- A patient on a robot-driven seat may lean or fall back against the arm's sloping forearm. Pad it.
- Datum: the middle of the underside of an 8 mm support plate. "Forward" is down the forearm, toward the patient.
- The plate slopes 9° toward the forearm's axis going forward. It runs from 190 behind the datum, 380 wide, to 285 ahead, 600 wide. Four M8 screw heads on washers stand on it, 120 mm ahead and behind, 40 to each side.
- Under the plate lies the forearm's cover, about 300 mm wide, its crest a few millimetres below.
- From 299 ahead, a round hood flares from 126 to 152 mm radius in 87 mm. Its centre is 186 below the datum.
- Load: 500 N, in the middle or 230 mm to one side.
- Bare skin, sweat, disinfectant. It must come off without tools.
- Quantity: 10 yearly.

The plate takes the 500 N; this part spreads it over a back. It is one moulded foam body with a sprayed polyurethane skin that can be wiped.

It is about 636 mm long. It widens from about 360 mm near its upper end to 716 mm at the lower, where the patient's trunk meets it, so foam reaches past the plate's edge on both sides. Over the plate's middle the foam is roughly 60 to 85 mm thick.

Underneath, it is hollowed to fit what it sits on. A pocket drops over the plate and keeps the pad from shifting by more than a few millimetres: its walls lean in 2°, from 6 to 9 mm to spare at the mouth to 3 to 6 mm at the plate. Self-adhesive hook-and-loop tape between plate and foam holds the pad on. Four small recesses take the screw heads. The forearm's own shape is cut out, so the wings hang down beside the cover and hide plate and posts. At the lower end a conical cut stays 5 to 7 mm off the hood. All hollows open toward the forearm, so the pad pulls straight off.

CAD program (CadQuery, mm):

```python
"""Backrest. The origin lies 660 behind the brief's datum and 131 below it, along and square to the forearm's axis.
X runs down the forearm, Y out through the pad, Z across."""

import math
import cadquery as cq

FOREARM_DROP = 55


def tan(degrees):
    return math.tan(math.radians(degrees))


def polar(radius, degrees):
    return radius * math.cos(math.radians(degrees)), radius * math.sin(math.radians(degrees))


RUN_ON = 30  # the forearm's shape runs on so far past each end of its cover
DRAFT = 3
FOREARM_REAR = -275
FOREARM_END = 960
FOREARM_ROWS = [
    (FOREARM_REAR - RUN_ON, -245, 178, -168, 146, (4, 2.4)), (-150, -276, 256, -184, 150, (5, 2.5)), (0, -286, 288, -192, 152, (5, 2.6)),
    (170, -258, 258, -192, 152, (4.5, 2.6)), (380, -218, 176, -182, 150, (3.2, 2.6)), (650, -198, 122, -160, 143, (2.5, 2.4)),
    (FOREARM_END + RUN_ON, -186, 76, -131, 131, (2, 2))]
HOOD_ROOT_R, HOOD_RIM_R, HOOD_END = 126, 152, 1046
BACKREST_ROWS = [
    (392, 105, 165, -135, 135, 3), (402, 78, 192, -178, 178, 3.5), (430, 58, 216, -214, 214, 4), (480, 46, 228, -240, 240, 4.5), (700, 20, 214, -298, 298, 4.5),
    (930, -6, 180, -358, 358, 4.5), (985, -2, 166, -356, 356, 4.3), (1015, 16, 146, -332, 332, 4), (1028, 45, 116, -290, 290, 3.5)]
BACKREST_TILT, BACK_PLATE, BACK_CORNER, BACK_THICK = 9, [(-190, 190), (285, 300)], 40, 8  # plate corners: along, across
BACKREST_AT = cq.Plane(origin=(660, 131, 0), xDir=(*polar(1, -BACKREST_TILT), 0), normal=(*polar(1, 90 - BACKREST_TILT), 0))
PEDESTALS = (-120, 120)
BACK_POST_OUT = 40


def section(x, y0, y1, z0, z1, n, slope):
    """The outline across X at x. n: 2 an ellipse, 6 nearly square. Both halves lean in from the middle by slope, the draft."""
    y, half, edges = (y0 + y1) / 2, (y1 - y0) / 2, []
    for high, power in zip((z1, z0), n):
        lean = min(slope * abs(high), 0.6 * half)
        turns = [k * math.pi / 400 for k in range(401)]
        rise = [abs(math.sin(t)) ** (2 / power) if 0 < k < 400 else 0 for k, t in enumerate(turns)]
        fine = [
            cq.Vector(x, y + (half - lean * r) * math.copysign(abs(math.cos(t)) ** (2 / power), math.cos(t)), high * r)
            for t, r in zip(turns, rise)
        ]
        run = [0]
        for a, b in zip(fine, fine[1:]):
            run.append(run[-1] + (b - a).Length)
        points, i = [fine[0]], 0
        for k in range(1, 16):
            s = run[-1] * k / 16
            while run[i + 1] <= s:
                i += 1
            points.append(fine[i] + (fine[i + 1] - fine[i]) * ((s - run[i]) / (run[i + 1] - run[i])))
        points.append(fine[-1])
        ways = [cq.Vector(0, -lean, way * high).normalized() * (run[-1] / 16) for way in (1, -1)]
        edges.append(cq.Edge.makeSpline(points, tangents=ways, parameters=list(range(17)), scale=False))
    return cq.Wire.assembleEdges(edges)


def even(rows, count=48):
    """Rows at even steps, on curves that pass through the given ones and never overshoot them."""
    flat = [(*r[:5], *(r[5] if isinstance(r[5], tuple) else (r[5], r[5]))) for r in rows]
    steps = [math.hypot(b[0] - a[0], max(abs(v - u) for u, v in zip(a[1:5], b[1:5]))) for a, b in zip(flat, flat[1:])]
    rates = [[(v - u) / h for u, v in zip(a, b)] for a, b, h in zip(flat, flat[1:], steps)]
    slopes = [rates[0], *([2 * p * q / (p + q) if p * q > 0 else 0 for p, q in zip(a, b)] for a, b in zip(rates, rates[1:])), rates[-1]]
    out = []
    for i in range(count):
        s, k = i * sum(steps) / (count - 1), 0
        while k < len(steps) - 1 and s > steps[k]:
            s, k = s - steps[k], k + 1
        t, h = s / steps[k], steps[k]
        r = [
            (1 + 2 * t) * (1 - t) ** 2 * a + t * (1 - t) ** 2 * h * p + t * t * (3 - 2 * t) * b + t * t * (t - 1) * h * q
            for a, b, p, q in zip(flat[k], flat[k + 1], slopes[k], slopes[k + 1])
        ]
        out.append((*r[:5], (r[5], r[6])))
    return out


def body(rows, draft=DRAFT):
    """A smooth solid along X through the rows."""
    return cq.Workplane(obj=cq.Solid.makeLoft([section(*r, tan(draft)) for r in even(rows)]))


def back_posts(z):
    """So far over the underside of the backrest's plate."""
    return [BACKREST_AT.toWorldCoords((x, s * BACK_POST_OUT, z)) for x in PEDESTALS for s in (1, -1)]


def backrest_hollow():
    """What the forearm, the hood, the plate and its screws take out of the foam."""
    plan = [(half + 10, BACKREST_AT.toWorldCoords((x + math.copysign(10, x), 0, 0)).x) for x, half in BACK_PLATE]
    corners = [*plan, *((-z, x) for z, x in reversed(plan))]
    pocket = (
        cq.Workplane("ZX", origin=(0, -30, 0))
        .placeSketch(cq.Sketch().polygon([*corners, corners[0]]).vertices().fillet(BACK_CORNER))
        .extrude(220, taper=2)
    )
    under_plate = cq.Workplane(BACKREST_AT).workplane(offset=-300).rect(6000, 6000).extrude(300 + BACK_THICK)
    heads = [
        cq.Workplane("XY", origin=at.toTuple())
        .polyline([(0, -4), (13, -4), (13 - 17 * tan(5), 13), (0, 13)])
        .close()
        .revolve(360, (0, 0, 0), (0, 1, 0))
        for at in back_posts(BACK_THICK)
    ]
    # the hood is centred on the forearm's axis
    hood = (
        cq.Workplane("XY", origin=(0, -FOREARM_DROP, 0))
        .polyline([(FOREARM_END - 8, 0), (FOREARM_END - 8, HOOD_ROOT_R + 5), (HOOD_END + 4, HOOD_RIM_R + 6), (HOOD_END + 4, 0)])
        .close()
        .revolve(360, (0, 0, 0), (1, 0, 0))
    )
    return [body(FOREARM_ROWS), pocket.intersect(under_plate), *heads, hood]


backrest = body(BACKREST_ROWS, draft=0)
for hollow in backrest_hollow():
    backrest = backrest.cut(hollow)

result = backrest
```
